Two headlamps sit in the upright front wall of a mine robot's cover, and water must not creep in behind them. Design the seal between lamp and wall; 20 a year are needed.

Each lamp has an M10 threaded barrel that passes a 10.2 mm hole in a flat aluminium wall, 6 mm thick. Its round flange, 14 mm across, bears on the outside, and a nut inside pulls it tight. The seal sits under that flange. It sees spray, oily mud and dust, to IP54, and no movement once the nut is tight. The lamp's design allows a gap of 0.8 mm between flange and wall.

The joint is flat and never moves, so a plain ring cut from rubber sheet is enough. NBR stands the oil in the mud.

The sheet is 1 mm thick, and the nut squeezes it to the 0.8 mm gap, a fifth of its thickness. No metal stops the nut there: the lamp's thread has a pitch of 1 mm, so the nut is turned a fifth of a turn past the point where flange, ring and wall all touch. That presses the rubber into both faces without pushing it far out from under the flange.

The outside is 14 mm, the same as the flange, so the ring lies flush until the nut is tightened. Squeezed by a fifth, its band grows about 0.46 mm wider, and some 0.3 mm of that bulges out past the flange, where grit can rub it. The bore is 10.3 mm, which slips over the M10 thread and keeps the ring centred. Between them lies a sealing band 1.85 mm wide, all of it on flat metal, because the wall's hole is only 10.2 mm.

The model, in build123d:

```python
"""Lamp gasket."""

from build123d import *

CLEARANCE = {3: 3.4, 4: 4.5, 5: 5.5, 6: 6.6, 8: 9.0}
GASKET_T = 1
LAMP_D = 14


def holes(points, d):
    """Round holes in the sketch being drawn."""
    with Locations(*points):
        Circle(d / 2, mode=Mode.SUBTRACT)


outside = LAMP_D
pilot = 10
screws = ()
thread = 4

with BuildPart() as gasket:
    with BuildSketch():
        Circle(outside / 2)
        holes([(0, 0)], pilot + 0.3)
        if screws:
            holes(screws, CLEARANCE[thread])
    extrude(amount=GASKET_T)

result = gasket.part
```
